The foot of a running robot needs a base that joins its roll drive, a heel post, a toe cap and a rubber sole. From the roll axis below the ankle's pitch axis (x forward, z up), the drive rests at z = −25 with M3 threads at x = 60 and 80, y = ±15, and the post at z = −25, 22 mm wide over x = −42 to −36, with threads at x = −39, y = ±6. The sole's flat top lies at z = −30; its outline runs from x = −55 to 113, 68 mm wide with 15 mm corners, and the cap's 3 mm wall follows it inside, leaning in by 2.5° as it rises. The cap's screw block rests at z = −25, with pan-head tapping screws at x = 104.5, y = ±16. Under every screw the sole has an 8 mm hole. Ankle parts swing down to z = −26 as far forward as x = 50, and one corner to −29 within 15 mm of the centre each way. A landing brings 340 N under the post. Yearly: 200.

Only 5 mm lies between the sole and the parts above it, so a milled 7075 plate fills that height where something is bolted on, and thins out elsewhere.

- **Front:** the full 5 mm under the drive and the toe cap, from x = 53 forward.
- **Middle and rear:** a 3 mm web, whose top at z = −27 clears the ankle parts at −26. A full-height plate would be struck.
- **Window:** 40 × 36 mm at the centre, because one corner dips below the web's top.
- **Heel:** a 10 × 24 mm pad rises to 5 mm again under the post, so a heel landing goes straight up into it.

The outline stays 3.5 mm inside the sole's, which leaves 0.5 mm to the cap's wall at the sole and, as the wall leans in, 0.3 mm at the plate's top. The drive and post screws are countersunk from below, flush with the plate. The two cap screws have plain holes, and their heads stand 2.4 mm proud in the sole's 8 mm holes, so the sole lies flat.

The model, in FreeCAD:

```python
"""Foot plate."""

import FreeCAD as App
import Part
from FreeCAD import Vector

ANKLE_HEIGHT = 38
CLEAR = {2: 2.2, 2.5: 2.7, 3: 3.4, 4: 4.5}
SINK_D = 6.8
GAP = 1
LEG_MOUNT, LEG_ROWS = 15, (10, 30)
CHEEK = 6
POCKET_R = 6.5
ANKLE_HALF = 50
HEEL_BLOCK = 7
HEEL, TOE, FOOT_W, FOOT_R, SOLE_T, FOOT_T, FOOT_WEB = -55, 113, 68, 15, 8, 5, 3
POST_W, POST_SCREW = 22, 6
POST_X = -ANKLE_HALF + HEEL_BLOCK + GAP  # rear face of the heel post
BUMPER_WALL = 3
BUMPER_SCREWS = [(104.5, -16), (104.5, 16)]


def block(x, y, z):
    return Part.makeBox(x[1] - x[0], y[1] - y[0], z[1] - z[0], Vector(x[0], y[0], z[0]))


def rounded_plate(x, width, length, radius, z, height):
    """A plate with rounded corners, centred on (x, 0), that stands on z."""
    plate = block((x - width / 2, x + width / 2), (-length / 2, length / 2), (z, z + height))
    corners = [e for e in plate.Edges if abs(e.Vertexes[0].Z - e.Vertexes[1].Z) > height / 2]
    return plate.makeFillet(radius, corners)


def bore(p, d, depth):
    return Part.makeCylinder(d / 2, depth, p)


def countersunk(p, depth):
    """A bore with a countersink."""
    d = CLEAR[3]
    lead = (SINK_D - d) / 2
    return bore(p, d, depth).fuse(Part.makeCone(d / 2 + lead, d / 2, lead, p))


SOLE_TOP = SOLE_T - ANKLE_HEIGHT
FOOT_SCREWS = [(ANKLE_HALF + row, u) for row in LEG_ROWS for u in (-LEG_MOUNT, LEG_MOUNT)]
POST_SCREWS = [(POST_X + CHEEK / 2, y) for y in (-POST_SCREW, POST_SCREW)]


def foot_outline(less, z, height):
    return rounded_plate((HEEL + TOE) / 2, TOE - HEEL - 2 * less, FOOT_W - 2 * less, FOOT_R - less, z, height)


part = foot_outline(BUMPER_WALL + 0.5, SOLE_TOP, FOOT_T)
part = part.cut(block((HEEL, ANKLE_HALF + 3), (-FOOT_W, FOOT_W), (SOLE_TOP + FOOT_WEB, 0)))
# clears the corners of the ankle pitch module
part = part.cut(rounded_plate(0, 40, 36, POCKET_R, SOLE_TOP, FOOT_WEB))
part = part.fuse(rounded_plate(POST_X + CHEEK / 2, CHEEK + 4, POST_W + 2, 2, SOLE_TOP, FOOT_T)).removeSplitter()
for x, y in FOOT_SCREWS + POST_SCREWS:
    part = part.cut(countersunk(Vector(x, y, SOLE_TOP), FOOT_T))
for x, y in BUMPER_SCREWS:
    part = part.cut(bore(Vector(x, y, SOLE_TOP), CLEAR[3], FOOT_T))

result = part.removeSplitter()
Part.show(result)
```
